Two tied levers switch a two-pole breaker; each turns 62° and drives its pole through a wire link. Radii are from the pivot, left and right from the pole's middle.
- Pivot: fixed 2 mm pin, between bosses 10.85 mm left and 8.25 mm right.
- Link: 1.8 mm wire at 5.4 mm radius, 117.5° ahead of the lever in the ON direction, 7.6 to 10.6 mm left. Force about 46 N (estimate).
- Latch: 3.5 mm radius with its spring and bosses, 9.8 mm from the pivot, 113° behind the lever when off. It stands beside the drum.
- Return spring: 5 mm inside, from 3 mm right outward; its leg bears at 5.25 mm radius, 76° behind the lever.
- Tie: socket 3.5 × 18.8 mm, its bottom at 13.4 mm radius. A 1.5 mm pin at 11.8 mm enters from the left in one pole, from the right in the other.
- Case opening: 7.55 mm radius, 5.45 mm left to 6.95 mm right. The lever's slot spans 102° of it and must stay closed to fingers. From 7.3 mm radius to the case's edge at 8.6 mm, the slot is 9.7 mm wide to each side.
- 400,000 a year, without side cores.

One moulding has to serve both poles, carry the link's force and keep the slot shut. It is injection moulded in PA6-GF30 V0. Every hole runs parallel to the pivot, so the mould needs no side core.

A drum of 7.3 mm radius fills the case opening. Slot and swing together take 102 + 62 = 164°, so half a drum is enough to cover the slot at both ends of the travel. Leaving off the other half makes room for the link and the latch.

The crank is 3 mm thick, which puts 46 / (1.8 × 3) = 8.5 MPa on the link's eye. The hub is 18.8 mm long because the link pushes near its left end while the hand pushes near the middle.

The lever widens to a paddle of 18.6 × 3.4 mm that fills the tie's socket. It has a 1.48 mm pin hole from each end, so it fits either pole. A pocket in the right of the drum holds the spring, with an arbor and a peg for its leg.

CAD program (FreeCAD, mm):

```python
"""Handle."""

import math

import FreeCAD as App
import Part
from FreeCAD import Vector

POLE = 27
WALL = 1.5
DRAFT = 0.5
PLAY = 0.15
TIGHT = 0.02
SIDE = POLE / 2
LEVER_OFF = 22
DRUM_R = 7.3
DRUM_Z = (-5.3, 6.8)
LEVER_ROOT, LEVER_TIP, PADDLE_W = (2.6, 6.7), (1.7, 11), 18.6
SOCKET = 13.4
TIE_PIN_AT = Vector(0, 11.8, 0)
TIE_PIN_D = 1.5
PIN_D = 2
RUNNING = 0.06  # play a side in the short eyes
CATCH_Z, CATCH_T = -9.1, 3  # middle and thickness of the crank
CATCH_LEFT, CATCH_RIGHT = CATCH_Z - CATCH_T / 2, CATCH_Z + CATCH_T / 2
CRANK_R = 5.4
CRANK_ANGLE = -5.5
LINK_D = 1.8
HANDLE_PEG = Vector(-5.2, -0.7, 0)
PEG_R = 0.8
PEG_Z = (3, 6)
HANDLE_HUB_Z = (-10.7, 8.1)

Z = Vector(0, 0, 1)


def turned(point, angle):
    return App.Rotation(Z, angle).multVec(point)


def mirrored(*points):
    return [*points, *[(-x, y) for x, y in reversed(points)]]


def inset(z0, z1, angle=DRAFT):
    return abs(z1 - z0) * math.tan(math.radians(angle))


def slab(points, z0, z1, angle=DRAFT):
    """A moulded prism on counter-clockwise points: full size at z0, drafted toward z1."""
    d = inset(z0, z1, angle)
    points = [Vector(x, y, 0) for x, y in points]
    start, end = [], []
    for i, p in enumerate(points):
        u = (p - points[i - 1]).normalize()
        v = (points[(i + 1) % len(points)] - p).normalize()
        shift = Vector(-u.y - v.y, u.x + v.x, 0) * (d / (1 + u.dot(v)))
        start.append(p + Vector(0, 0, z0))
        end.append(p + shift + Vector(0, 0, z1))
    outlines = [start, end]
    for i in range(len(points)):
        outlines.append([start[i - 1], start[i], end[i], end[i - 1]])
    faces = [Part.Face(Part.makePolygon(o + [o[0]])) for o in outlines]
    return Part.Solid(Part.Shell(faces))


def round_slab(r, z0, z1, centre=Vector(0, 0, 0), seam=0):
    """A moulded disc: full size at z0, drafted toward z1, its seam at the given angle."""
    r1 = r - inset(z0, z1)
    low, high = (r, r1) if z1 > z0 else (r1, r)
    base = Vector(centre.x, centre.y, min(z0, z1))
    return Part.makeCone(low, high, abs(z1 - z0), base, Z).rotated(base, Z, seam)


left, right = DRUM_Z
lever = mirrored(LEVER_ROOT, LEVER_TIP, (LEVER_TIP[0], SOCKET))
pin = turned(Vector(CRANK_R, 0, 0), CRANK_ANGLE - LEVER_OFF)

clearance = [(10, -0.3), (0, -0.3), (0, 0), (-10, 0), (-10, -10), (10, -10)]  # clears latch and link
crank = [(0, -0.7), (-1, -2.2), (pin.x - 0.7, pin.y - 1.7), (pin.x, -0.7)]

paddle_y = 8.3
paddle_x = LEVER_ROOT[0] + (LEVER_TIP[0] - LEVER_ROOT[0]) * (paddle_y - LEVER_ROOT[1]) / (LEVER_TIP[1] - LEVER_ROOT[1])
paddle = mirrored((paddle_x, paddle_y), LEVER_TIP, (LEVER_TIP[0], SOCKET))

solids = []
for z in (left, right):
    solids.append(round_slab(DRUM_R, 0, z, seam=-90).cut(slab(clearance, 0, z, -DRAFT)))
for z in (HANDLE_HUB_Z[0], right):
    solids.append(round_slab(2.6, CATCH_RIGHT, z, seam=90))
solids.append(slab(crank, CATCH_RIGHT, CATCH_LEFT))
solids.append(round_slab(1.9, CATCH_RIGHT, CATCH_LEFT, pin, seam=180))
for z in (left + 0.6, right - 0.6):
    solids.append(slab(lever, 0, z))
for z in (-PADDLE_W / 2, PADDLE_W / 2):
    solids.append(slab(paddle, 0, z))
body = solids[0].multiFuse(solids[1:]).removeSplitter()

# room, arbor and peg of the spring
body = body.cut(round_slab(DRUM_R - WALL, right, 3, seam=-90))
arbor = round_slab(2.2, 3, HANDLE_HUB_Z[1])
peg = round_slab(PEG_R, *PEG_Z, turned(HANDLE_PEG, -LEVER_OFF), seam=180)
body = body.multiFuse([arbor, peg]).removeSplitter()

# coring: an arc slot with round ends
core_r, core_w, core_start, core_arc = 4.2, 3, 35, 100
top, bottom = 3, left + 1.8
r0 = core_w / 2
r1 = r0 - inset(top, bottom)
section = Part.Face(Part.makePolygon([
    Vector(core_r - r0, 0, top),
    Vector(core_r + r0, 0, top),
    Vector(core_r + r1, 0, bottom),
    Vector(core_r - r1, 0, bottom),
    Vector(core_r - r0, 0, top),
]))
origin = Vector(0, 0, 0)
core_end = Vector(core_r, 0, bottom)
half = Part.makeCone(r1, r0, top - bottom, core_end, Z, 180)
cuts = [
    section.revolve(origin, Z, core_arc).rotated(origin, Z, core_start),
    half.rotated(core_end, Z, 180).rotated(origin, Z, core_start),
    half.rotated(origin, Z, core_start + core_arc),
]

for s in (-1, 1):
    # the grooved pin grips by its ridges
    z0 = min(s * PADDLE_W / 2, s * 1.2)
    cuts.append(Part.makeCylinder((TIE_PIN_D - TIGHT) / 2, PADDLE_W / 2 - 1.2, TIE_PIN_AT + Vector(0, 0, z0)))

# a long running bore, drafted from both ends to its middle
for z in HANDLE_HUB_Z:
    cuts.append(round_slab(PIN_D / 2 + PLAY, z, sum(HANDLE_HUB_Z) / 2))

cuts.append(Part.makeCylinder(LINK_D / 2 + RUNNING, 2 * SIDE, pin + Vector(0, 0, -SIDE)))

for tool in cuts:
    body = body.cut(tool)

result = body.removeSplitter()
Part.show(result)
```
